Two rails form the sides of a patrol robot's upper deck and carry its electronics, cage and body stays. Positions run from midway between the axles, rearward positive, in mm. Posts, 40 mm square, stand below at −180 and 160; 40 mm cross beams meet the inner face at −600, 300 and 620, and 5 mm bulkheads at −548 and −403. M6 screws enter the top at −560, −470, −330, −250, −50 and 190, M8 at −180, −120, 540 and 600; M6 enter from below at −510, −440, 440 and 510. Loom clips snap into 6.5 mm holes inside at −85 and 140, and a grommet into a 14 mm hole outside at 300. The rear dampers push the beam at 300 up with 2.4 kN a side. Damp air and splashes; 80 a year.

The rail is a 1,260 mm length of 40 × 40 × 2 square tube in S235. It matches the beams it is welded to, and ends flush with the outer faces of the first and last.

The dampers decide the section. Their 2.4 kN acts 140 mm behind the nearest post and bends the rail with 336 N m. At a modulus of 3.5 cm³ that is 96 MPa, under half of yield.

Screws go into rivet nuts, since 2 mm of wall can't hold a thread: ten holes in the top and four below, 9 mm for M6 and 11 mm for M8, each countersunk 0.5 mm so that plates lie flat. The clip and grommet holes pass through both side walls. They lie at mid-height, where bending stress is low, and make left and right rails the same piece, drilled in one jig.

The model, in OpenSCAD:

```openscad
// Deck rail. X runs rearward and Z up; the origin is the middle of the tube, 10 mm behind the midpoint between the axles.

$fn = 96;
eps = 0.01;

WHEELBASE = 950;
NUT_6 = 9;  // rivet nut bodies
NUT_8 = 11;
RIVET_HEAD = 0.5;  // the height of the small 90 degree head
TUBE_WALL = 2;

// the walls that a hole passes, as turns about X from +Z
TOP = [0];
BOTTOM = [180];
SIDES = [-90, 90];

TUBE = 40;
FRONT_Y = -WHEELBASE / 2;
REAR_Y = WHEELBASE / 2;
TAIL_BEAM_Y = 620;
DECK_FRONT_Y = -600;
DAMPER_BEAM_Y = 300;
DECK_RAIL_Y = [DECK_FRONT_Y - TUBE / 2, TAIL_BEAM_Y + TUBE / 2];
STAY_YS = [-560, -330];  // front skirt, side panel
POWER_EAR_YS = [-470, -250];
MOUNT_YS = [-50, 190];
CAGE_YS = [-150, 570];
CAGE_SCREW_PITCH = 60;
LINER_SCREW_PITCH = 70;
CLIP_HOLE = 6.5;
RAIL_CLIP_YS = [-85, 140];
GROMMET_HOLE = 14;
CAGE_SCREW_YS = [for (y = CAGE_YS, k = [-1, 1]) y + k * CAGE_SCREW_PITCH / 2];
LINER_SCREW_YS = [for (y = [FRONT_Y, REAR_Y], k = [-1, 1]) y + k * LINER_SCREW_PITCH / 2];

DECK_RAIL_LENGTH = DECK_RAIL_Y[1] - DECK_RAIL_Y[0];
DECK_RAIL_MIDDLE = (DECK_RAIL_Y[0] + DECK_RAIL_Y[1]) / 2;
DECK_RAIL_HOLES = [
    for (y = concat(STAY_YS, POWER_EAR_YS, MOUNT_YS)) [y - DECK_RAIL_MIDDLE, NUT_6, TOP],
    for (y = CAGE_SCREW_YS) [y - DECK_RAIL_MIDDLE, NUT_8, TOP],
    for (y = LINER_SCREW_YS) [y - DECK_RAIL_MIDDLE, NUT_6, BOTTOM],
    for (y = RAIL_CLIP_YS) [y - DECK_RAIL_MIDDLE, CLIP_HOLE, SIDES],
    [DAMPER_BEAM_Y - DECK_RAIL_MIDDLE, GROMMET_HOLE, SIDES]
];

module rounded_square(size, radius) {
    offset(r = radius) square(size - 2 * radius, center = true);
}

// Hole from the middle of the tube out through the wall at +Z, countersunk for a rivet nut.
module wall_hole(diameter, size) {
    cylinder(d = diameter, h = size);
    if (diameter == NUT_6 || diameter == NUT_8)
        translate([0, 0, size / 2 - RIVET_HEAD - eps])
            cylinder(r1 = diameter / 2 - eps, r2 = diameter / 2 + RIVET_HEAD + eps, h = RIVET_HEAD + 2 * eps);
}

// Square tube along X. holes: [x, diameter, the walls that it passes: TOP, BOTTOM or SIDES].
module box_tube(length, holes = [], size = TUBE, wall = TUBE_WALL, radius = 4) {
    difference() {
        rotate([90, 0, 90])
            linear_extrude(height = length, center = true)
                difference() {
                    rounded_square(size, radius);
                    rounded_square(size - 2 * wall, radius - wall);
                }
        for (hole = holes, turn = hole[2])
            translate([hole[0], 0, 0])
                rotate([turn, 0, 0])
                    wall_hole(hole[1], size);
    }
}

box_tube(DECK_RAIL_LENGTH, DECK_RAIL_HOLES);
```
